Above the boom of a glass-handling jib runs a sloping tie that keeps the tip from sagging. This part is its long middle member. At each end it meets the flat end of a fork, 56 mm wide and 50 mm high, made of three steel plates side by side; the middle one is 16 mm wide and 40 mm high there. The two faces are 2,460.5 mm apart, square to the line of pull. The pull reaches 28 kN when a full load hangs at the tip, and every bit of stretch lets the boom drop about nine times as far. The tie spans freely, at a slope of 4°, indoors. Build 60 a year.

Stretch matters more than strength here, so the section needs area. A 40 × 4 mm tube has 452 mm²: the stress is 62 MPa and the stretch 0.73 mm over its length. A solid 24 mm bar has the same area and weight, but the tube is over four times as stiff in bending, so it hangs straighter across the free span.

The tube also gives a better joint. Its 126 mm circumference spreads the weld over all three plates of the fork, where the bar's would be 75 mm. At 40 mm it stays within the fork's 50 mm height and matches the middle plate.

It is sawn square from S355 tube, with no holes or end shaping, then welded to the forks and painted. Adjustment of length belongs elsewhere in the tie, so the saw's tolerance is good enough.

CAD program (CadQuery, mm):

```python
"""Tie tube."""

import math
import cadquery as cq

TIE_ROOT, TIE_TIP = (81, 3660), (3117, 3432)
TIE_L = math.dist(TIE_ROOT, TIE_TIP)
TIE_D, TIE_WALL = 40, 4
FORK_L = 100
FORK_NOSE = 28
TIE_BACK = FORK_L - FORK_NOSE
BUCKLE_SPAN = 440
d = TIE_D
wall = TIE_WALL
length = TIE_L - BUCKLE_SPAN - 2 * TIE_BACK

result = cq.Workplane("XY").circle(d / 2).circle(d / 2 - wall).extrude(length)
```
